The rear shell closes the back of a hand pipette, following the given housing surface behind the seam. Millimetres from tip axis and foot, y rearward, points (x, z):
- Front shell: lip 1.2 past the seam, 1 under the surface; screw bosses (±18.3, 187) ending at y −8.5.
- Chassis screw posts (0, 39), (0, 83), ending at y 16.
- Battery cover: slides rearward over a plane through y −14.3, z 181.2, falling 5°; prongs x ±15.95 to 18.5, z 181.4 to 184.
- Main board top: 29 wide, y −13.5, z 191.
- Pack 25×9×40 from y 4.4, z 145; holder ears (±17, 160), rear y 4.8.
- Charging coil 19×1.4, z 153, back y 20.4.
- Button 13×18, z 116; tabs 5 wide, 21 overall, resting at y 17.8; foam pressed to y 16.7.
- USB-C socket, +x side, y −10.7, z 154; plug body 12.4×6.5.

Wiped with ethanol; 8,000 a year.

Most of this part is seats for its neighbours, so it is injection moulded in PC, tough enough for a hand tool and fit for ethanol wipes. Walls are 2 mm, and the inside features draw toward the open front.

A sloping deck closes the top under the battery cover, with openings for board and pack. Two lugs beside them take the upper screws. Rails on the lugs overhang the cover's prongs and hold them down. The two lower screws sit in wells, their heads sunk in 4.8 mm counterbores over 2 mm floors.

A collar round the button opening reaches y 16.7 and squeezes the foam. The opening leaves 0.25 mm round the button, and recesses 1.1 mm deep take its tabs. The coil lies on ring ribs between four posts with 0.2 mm of play. Ribs at y 13.7 stop the pack 0.3 mm behind its rear face.

The USB pocket is 7 by 13 mm for the plug body. Its floor is notched, so the socket slides in as the shell closes.

The model, in FreeCAD:

```python
"""Rear shell."""

import math
import FreeCAD as App
import Part
from FreeCAD import Vector

ROWS = [
    (0, 17.2, -2, -19.3, 19.1, 0.62, 0.66),
    (0.4, 18.3, -2, -20.4, 20.2, 0.62, 0.66),
    (3, 18.3, -2, -20.4, 20.2, 0.62, 0.66),
    (38, 18.8, -2, -21, 20.9, 0.62, 0.66),
    (75, 17.7, -2, -20.2, 20.3, 0.62, 0.66),
    (100, 16.7, -2, -19.3, 19.9, 0.62, 0.68),
    (113, 17.2, -2, -19.8, 20.8, 0.66, 0.73),
    (123, 19.2, -2.5, -23, 22.8, 0.82, 0.8),
    (128, 21.7, -7.5, -28.5, 23.8, 0.95, 0.81),
    (131.5, 23.9, -15, -34, 24.4, 0.95, 0.8),
    (136, 25, -20, -38, 24.6, 0.95, 0.79),
    (145, 25, -19, -38, 25.4, 0.95, 0.79),
    (163, 25, -17, -36, 24.4, 0.95, 0.78),
    (190, 25, -13.9, -33, 18, 0.95, 0.76),
    (197, 25, -13.1, -32, 14, 0.95, 0.75),
    (199.7, 23.2, -12.8, -32, 9, 0.95, 0.75),
    (200.6, 16, -12.7, -32, 2, 0.95, 0.75),
    (201, 7, -12.6, -32, -5, 0.95, 0.75),
]
HEIGHT = ROWS[-1][0]
WALL = 2
DRAFT = 2
ROOF_FALL = (0.03, 0.1)  # slope of the roof to the front and to the rear
SEAM_BACK, LIP, LIP_PLAY = 0.5, 1.2, 0.1
FOOT, FOOT_CORNER, FOOT_DRAFT = 2, 4.5, 0.6
LEAN = 6.5
DECK_Y = -14.3
DECK_Z = 181.2
DECK_FALL = 5
LONG_SCREW_L = 9.5
PILOT = 1.75
CLEAR = 2.4
BOSS_D = 4.6
HEAD_ROOM = 4.8
EAR_T = 2
LONG_PILOT = LONG_SCREW_L - EAR_T + 0.7
BOARD_T = 1.2
MAIN_Y = -13.5
MAIN_HALF = 21.3
SHELL_SCREWS = [(0, 39), (0, 83)]
POST_TOP = 16
LUG_SCREWS, LUG_Y, LUG_WEB = [(-18.3, 187), (18.3, 187)], -8.5, (14, 15.8, 12.5)
PRONG_Z = (181.4, 184)
PRONG_PLAY = 0.15
PRONG_RAIL = (1, 1.1, 12)
USB_Y, USB_Z, USB_SOCKET, USB_OPENING = MAIN_Y + BOARD_T + 1.6, 154, (3.6, 9.3), (7, 13)  # holes for a USB-C socket of 8.94 x 3.26 and a plug body of 12.35 x 6.5
USB_FLOOR = (MAIN_HALF + 0.2, 23.05)
PACK = (25, 9, 40)
PACK_Y = 4.4
PACK_Z = 145
PACK_PLAY = 0.3
HOLDER_WALL = 1.3
HOLDER_SCREWS = [(-17, 160), (17, 160)]
PACK_RIB_X = PACK[0] / 2 - 1.2
HOLDER_Y = PACK_Y - PACK_PLAY - HOLDER_WALL
COIL_D, COIL_T, COIL_Y, COIL_Z, COIL_RINGS = 19, 1.4, 20.4, 153, (18.4, 12.4, 6.4)
BUTTON = (13, 18)
BUTTON_Y = 17.8
BUTTON_Z = 116
BUTTON_TAB = (5, 3, 1.1)
SEAL = (18, 25, 5)
SEAL_Y = BUTTON_Y - BUTTON_TAB[2]
SEAM_Y = ROWS[0][2] + SEAM_BACK
REAR = Vector(0, 1, 0)


def tan(degrees):
    return math.tan(math.radians(degrees))


def pins(y, places, d, length, taper=0):
    """Round bosses or holes from the plane at y to the rear."""
    if not taper:
        return [Part.makeCylinder(d / 2, length, Vector(x, y, z), REAR) for x, z in places]
    return [Part.makeCone(d / 2, d / 2 - length * tan(taper), length, Vector(x, y, z), REAR) for x, z in places]


def pads(y, places, size, length, taper=0):
    """Oblong ribs, pads or pockets from the plane at y to the rear, or to the front with a negative length."""
    blocks = []
    for x, z in places:
        ends = []
        for depth in (0, length):
            inward = abs(depth) * tan(taper)
            a, b = size[0] / 2 - inward, size[1] / 2 - inward
            ends.append(Part.makePolygon([Vector(x + i * a, y + depth, z + j * b)
                                          for i, j in ((-1, -1), (1, -1), (1, 1), (-1, 1), (-1, -1))]))
        blocks.append(Part.makeLoft(ends, True, True))
    return blocks


def slot(width, height, length, taper):
    """Upright slot around the button, from the seal to the rear."""
    ends = []
    for depth in (0, length):
        r = width / 2 - depth * tan(taper)
        h = (height - width) / 2
        y = SEAL_Y + depth
        a, b = Vector(-r, y, BUTTON_Z - h), Vector(-r, y, BUTTON_Z + h)
        c, d = Vector(r, y, BUTTON_Z + h), Vector(r, y, BUTTON_Z - h)
        ends.append(Part.Wire([
            Part.LineSegment(a, b).toShape(),
            Part.Arc(b, Vector(0, y, BUTTON_Z + h + r), c).toShape(),
            Part.LineSegment(c, d).toShape(),
            Part.Arc(d, Vector(0, y, BUTTON_Z - h - r), a).toShape(),
        ]))
    return Part.makeLoft(ends, True, True)


def rounded(x, y, z, width, height, r):
    """Rectangle with round corners around (y, z), in the plane at x."""
    w, h, k = width / 2, height / 2, r * (1 - math.sqrt(0.5))

    def at(u, v):
        return Vector(x, y + u, z + v)

    return Part.Wire([
        Part.LineSegment(at(r - w, -h), at(w - r, -h)).toShape(),
        Part.Arc(at(w - r, -h), at(w - k, k - h), at(w, r - h)).toShape(),
        Part.LineSegment(at(w, r - h), at(w, h - r)).toShape(),
        Part.Arc(at(w, h - r), at(w - k, h - k), at(w - r, h)).toShape(),
        Part.LineSegment(at(w - r, h), at(r - w, h)).toShape(),
        Part.Arc(at(r - w, h), at(k - w, h - k), at(-w, h - r)).toShape(),
        Part.LineSegment(at(-w, h - r), at(-w, r - h)).toShape(),
        Part.Arc(at(-w, r - h), at(k - w, k - h), at(r - w, -h)).toShape(),
    ])


def both_sides(x, y):
    return [(-x, y), (x, y)]


def spans(points):
    """The quadratic arcs of the smooth curve that these points guide."""
    joints = [points[0], *((a + b) / 2 for a, b in zip(points[1:-2], points[2:-1])), points[-1]]
    return list(zip(joints, points[1:-1], joints[1:]))


def smooth(points):
    """The smooth curve that these points guide, as one edge."""
    inner = len(points) - 3
    curve = Part.BSplineCurve()
    curve.buildFromPolesMultsKnots(points, [3] + [1] * inner + [3], [float(i) for i in range(inner + 2)], False, 2)
    return curve.toShape()


def bezier(points):
    curve = Part.BezierCurve()
    curve.setPoles(list(points))
    return curve.toShape()


def bezier_face(patch):
    surface = Part.BezierSurface()
    surface.increase(len(patch) - 1, len(patch[0]) - 1)
    for i, points in enumerate(patch, 1):
        for j, point in enumerate(points, 1):
            surface.setPole(i, j, point)
    return surface.toShape()


def section(z, half, widest, front, rear, *fullness):
    """Guide points of the four quarters of the housing's section. Both halves lean in from the widest line."""
    return [[Vector(side * x, widest + f * (end - widest), z - fall * (z / HEIGHT) ** 8 * f * abs(end - widest))
             for x, f in ((half, 0), (half - min(tan(DRAFT) * abs(end - widest), half * (1 - k)), k), (half * k, 1), (0, 1))]
            for end, k, fall in zip((front, rear), fullness, ROOF_FALL) for side in (1, -1)]


def inset(column, wall):
    """One column of the rows as points (z, size), moved square to itself by wall."""
    line = [Vector(row[0], row[column], 0) for row in ROWS[2:]]
    normals = [Vector((b - a).y, (a - b).x, 0).normalize() for a, b in zip(line, line[1:])]
    return [p + (m + n) * (wall / (1 + m.dot(n))) for p, m, n in zip(line, normals[:1] + normals, normals + normals[-1:])]


def size_at(line, z):
    a, b = next((pair for pair in zip(line, line[1:]) if z < pair[1].x), line[-2:])
    return a.y + (b.y - a.y) * min((z - a.x) / (b.x - a.x), 1)


def body(wall=0):
    """The housing as one smooth solid, or the room inside a wall."""
    rows = ROWS
    if wall:
        columns = [inset(2, 0), inset(3, -wall), inset(4, wall), inset(5, 0), inset(6, 0)]
        rows = [[p.x, p.y, *(size_at(line, p.x) for line in columns)] for p in inset(1, wall)]
        rows[0][0] = FOOT / 2
    nets = list(zip(*(section(*row) for row in rows)))
    skin = [bezier_face(patch) for net in nets for patch in zip(*map(spans, zip(*net)))]
    ends = [Part.Face(Part.Wire([bezier(a[k]), bezier(b[k]), Part.LineSegment(a[k][0], b[k][0]).toShape()]))
            for a, b in (nets[:2], nets[2:]) for k in (0, -1)]
    hull = Part.makeCompound(skin + ends)
    hull.sewShape()
    return Part.makeSolid(hull)


def ahead(shift=0, low=None):
    """All that lies in front of the seam, moved back by shift: with the foot, or from the height low upward."""
    side = -70
    start = Vector(side, SEAM_Y + shift, FOOT + FOOT_CORNER if low is None else low)
    seam = [start, *(Vector(side, row[2] + SEAM_BACK + shift, row[0]) for row in ROWS[5:12])]
    seam.append(seam[-1] + Vector(0, tan(LEAN), 1) * 100)
    edges = [smooth(seam)]
    if low is None:
        corner = Vector(side, SEAM_Y + FOOT_CORNER, FOOT)
        radius = 1.2 * FOOT_CORNER
        sagitta = radius - math.sqrt(radius ** 2 - (corner - start).Length ** 2 / 4)
        middle = (start + corner) / 2 - Vector(0, 1, 1).normalize() * sagitta
        edges.append(Part.Arc(start, middle, corner).toShape())
        outline = [corner, corner + Vector(0, 1, -tan(FOOT_DRAFT)) * 40, Vector(side, 40, -40), Vector(side, -80, -40)]
    else:
        outline = [start, Vector(side, -80, low)]
    outline += [Vector(side, -80, seam[-1].z), seam[-1]]
    edges += Part.makePolygon(outline).Edges
    return Part.Face(Part.Wire(edges)).extrude(Vector(-2 * side, 0, 0))


def above_deck(depth=0):
    """All that lies above the sloping deck, or above a plane at some depth under it."""
    block = Part.makeBox(120, 120, 60, Vector(-60, -60, -depth))
    place = App.Placement(Vector(0, DECK_Y, DECK_Z), App.Rotation(Vector(1, 0, 0), -DECK_FALL))
    return block.transformed(place.toMatrix())


def lip_room():
    return body(WALL / 2 - LIP_PLAY / 2).common(ahead(LIP + LIP_PLAY, FOOT + FOOT_CORNER + 1))


def usb_opening():
    width, height = USB_OPENING
    grow = 30 * tan(1)
    return Part.makeLoft([
        rounded(USB_FLOOR[1], USB_Y, USB_Z, width, height, 2),
        rounded(USB_FLOOR[1] + 30, USB_Y, USB_Z, width + 2 * grow, height + 2 * grow, 2 + grow),
    ], True, True)


def button_hole():
    hole = slot(BUTTON[0] + 0.5, BUTTON[1] + 0.5, 10, 1)
    return hole.fuse(pads(BUTTON_Y, [(0, BUTTON_Z)], (BUTTON_TAB[0] + 0.4, BUTTON[1] + BUTTON_TAB[1] + 0.4), -BUTTON_TAB[2]))


pack_rear = PACK_Y + PACK[1] + PACK_PLAY

# screw wells, bosses for the holder, ribs behind the pack, seat and posts for the coil, collar of the button, floor of the USB pocket
fittings = pins(POST_TOP, SHELL_SCREWS, HEAD_ROOM + 2.6, 10, -1)
fittings += pins(HOLDER_Y + EAR_T, HOLDER_SCREWS, BOSS_D - 0.2, 20, -1)
fittings += pads(pack_rear, both_sides(PACK_RIB_X, PACK_Z + 15), (1.3, 26), 12, -0.6)
for d in COIL_RINGS:
    ring = pins(COIL_Y, [(0, COIL_Z)], d, 5, -1)[0]
    fittings.append(ring.cut(Part.makeCone(d / 2 - 1.2, d / 2 - 1.3, 5.2, Vector(0, COIL_Y, COIL_Z), REAR)))
post_r = COIL_D / 2 + 0.95
posts = [(post_r * math.cos(math.radians(a)), COIL_Z + post_r * math.sin(math.radians(a))) for a in (50, 130, 230, 310)]
fittings += pins(COIL_Y - COIL_T, posts, 1.5, 6, -1)
fittings.append(slot(BUTTON[0] + 3.2, SEAL[1] - 0.4, 8, -1))
fittings += pads(USB_Y - USB_OPENING[0] / 2 - 1.2, [(USB_FLOOR[0] + 1.5, USB_Z)], (3, USB_OPENING[1] + 2.6), 28, -0.6)
room = body(WALL).cut(above_deck(WALL)).cut(fittings)

shell = body().cut(ahead()).cut(above_deck())
shell = shell.cut(room)
shell = shell.cut(lip_room())

# openings in the deck for board and pack; lugs that take the upper screws; rails that hold the cover's prongs down
shell = shell.cut(pads(LUG_Y, [(0, DECK_Z)], (2 * (ROWS[-5][1] - WALL - 0.4), 12), -10, -0.6))
shell = shell.cut(pads(pack_rear, [(0, DECK_Z)], (PACK[0] + 2 * PACK_PLAY, 14), -25, -0.6))
inner, outer, length = LUG_WEB
lug_top, lug_edge = LUG_SCREWS[1][1] + BOSS_D / 2 + 0.3, LUG_SCREWS[1][0] + BOSS_D / 2 + 0.3
lug_low, root = PRONG_Z[1] + PRONG_PLAY, DECK_Z - WALL
shell = shell.fuse(pads(LUG_Y, both_sides((inner + outer) / 2, (root + lug_top) / 2), (outer - inner, lug_top - root), length, 0.6))
shell = shell.fuse(pads(LUG_Y, both_sides((inner + lug_edge) / 2, (lug_low + lug_top) / 2), (lug_edge - inner, lug_top - lug_low), EAR_T))
overhang, high, rail_l = PRONG_RAIL
shell = shell.fuse(pads(LUG_Y, both_sides(outer, lug_low + high / 2), (2 * overhang, high), rail_l, 0.6))
shell = shell.cut(pins(LUG_Y, LUG_SCREWS, CLEAR, EAR_T))
shell = shell.cut(pins(POST_TOP, SHELL_SCREWS, CLEAR, 10))
shell = shell.cut(pins(POST_TOP + EAR_T, SHELL_SCREWS, HEAD_ROOM, 10, -1))
shell = shell.cut(pins(HOLDER_Y + EAR_T, HOLDER_SCREWS, PILOT, LONG_PILOT))
shell = shell.cut(button_hole())
shell = shell.cut(usb_opening())
# the socket slides into this notch as the shell closes
notch = Part.Face(rounded(MAIN_HALF, USB_Y + USB_SOCKET[0] / 2 - 5, USB_Z, 10, USB_SOCKET[1], 0.4))
shell = shell.cut(notch.extrude(Vector(USB_FLOOR[1] + 0.2 - MAIN_HALF, 0, 0)))

result = shell.removeSplitter()
Part.show(result)
```
